This plate closes the front of a drone's guard hinge and carries the folding drive, a lamp and a small sensor. Datum: the arm's axis, x outward.

- M3 ends of pins and posts at (14, ±20), (-14, ±22.5) and (31, 0).
- Servo behind and lamp (17 x 60 mm) in front share four M3 screws at (-29.8 ±5, ±24). The servo's shaft is at (-29.8, 10); its 5.7 mm screw head stands 0.5 mm into the plate.
- Idler stud, M3, with a 6.4 mm foot, at (-10.9, 3.3). The middle of its gear is 3.5 mm behind the plate. Sensor, M2.5, at (-3, -8) and (9.5, 7.8).
- Hoop bolt heads, 5.5 mm across, sweep through the plate's plane from (29.1, ±11.8) to (31.2, ±20.5).
- Landing: 262 N along y at (31, 0), reacted at the pins. Servo: 3 N m.
- The other side of the aircraft uses the same part, turned by half a turn. 60 a year.

One flat plate can hold every axis of the gear train, so their distances come from a single laser program and not from stacked brackets. It is 2 mm 7075-T6, anodised.

The outline is about 73 x 60 mm. On the inner side it is as tall as the lamp, to back it fully. On the outer side it narrows to a 12 mm neck that reaches the stop post between the two sweeping bolt heads, with 3 mm to spare. On landing that neck is the weak place: 262 N acting 8 mm out is 2.1 N m on a section modulus of 48 mm³, or 44 MPa. The servo loads the plate harder, at the idler stud. 3 N m on the pinion's 10 mm radius is 300 N along the pitch circle, or 319 N at each mesh with the teeth's 20° pressure angle, and the two together push the stud with up to 635 N, 4.5 mm from the middle of the sheet. That is 2.9 N m, or about 210 MPa round the stud's foot, less than half the alloy's yield.

A 7.5 mm hole at the servo's shaft clears its screw head. M3 holes are 3.2 mm and the sensor's are 2.7 mm. The outline is symmetrical about x, and turning the plate by half a turn puts the servo's shaft below the arm on the other side, so there is no second hand to make.

The part in CadQuery (millimetres):

```python
"""Servo plate."""

import math
import cadquery as cq

SIDES = (1, -1)
M3_FREE = 3.2
M25_FREE = 2.7
WASHER_ROOM = 7.5
SHEET = 2
PIVOT_X, PIVOT_Z = 14, 20  # from the arm's axis, along the plate's x and y
STOP_POST = (31, 0)
PLATE_POSTS = [(-14, 22.5), (-14, -22.5), STOP_POST]
PIVOTS = [(PIVOT_X, k * PIVOT_Z) for k in SIDES]
PLATE_HALF, PLATE_HIGH = 19, 26
MODULE = 1.25
SECTOR_TEETH = 32
PINION_TEETH = 16
SECTOR_STEP = 360 / SECTOR_TEETH
IDLER_ANGLE, IDLER_GAP, PINION_GAP = 5 * SECTOR_STEP, MODULE * (SECTOR_TEETH + PINION_TEETH) / 2, MODULE * PINION_TEETH
IDLER = (PIVOT_X - IDLER_GAP * math.sin(math.radians(IDLER_ANGLE)), PIVOT_Z - IDLER_GAP * math.cos(math.radians(IDLER_ANGLE)))
SERVO_AXIS = 10
EAR_PITCH = 48
EAR_ACROSS = 10
PINION_ANGLE = 180 - math.degrees(math.asin((SERVO_AXIS - IDLER[1]) / PINION_GAP))
PINION = (IDLER[0] + PINION_GAP * math.cos(math.radians(PINION_ANGLE)), SERVO_AXIS)
EAR_HOLES = [(x * EAR_ACROSS / 2, y * EAR_PITCH / 2) for x in SIDES for y in SIDES]
LAMP_W = 17
LAMP_H = 60
POD_SCREWS = [(-3, -8), (9.5, 7.8)]

inner = PINION[0] - LAMP_W / 2
nose, neck = STOP_POST[0] + 4, 6
half = [
    (nose, 3),
    (STOP_POST[0] - 1, neck),
    (PLATE_HALF + 4, neck),
    (PLATE_HALF, 14),
    (PLATE_HALF, PLATE_HIGH),
    (-PLATE_HALF + 4, PLATE_HIGH),
    (-PLATE_HALF - 2, LAMP_H / 2),
    (inner, LAMP_H / 2),
]

plate = (
    cq.Workplane("XY")
    .polyline(half + [(x, -y) for x, y in reversed(half)])
    .close()
    .extrude(SHEET / 2, both=True)
    .edges("|Z")
    .fillet(2)
)

result = (
    plate.faces(">Z")
    .workplane(origin=(0, 0, 0))
    .pushPoints(PIVOTS + PLATE_POSTS + [(PINION[0] + x, y) for x, y in EAR_HOLES] + [IDLER])
    .hole(M3_FREE)
    .pushPoints([PINION])
    .hole(WASHER_ROOM)
    .pushPoints(POD_SCREWS)
    .hole(M25_FREE)
)
```
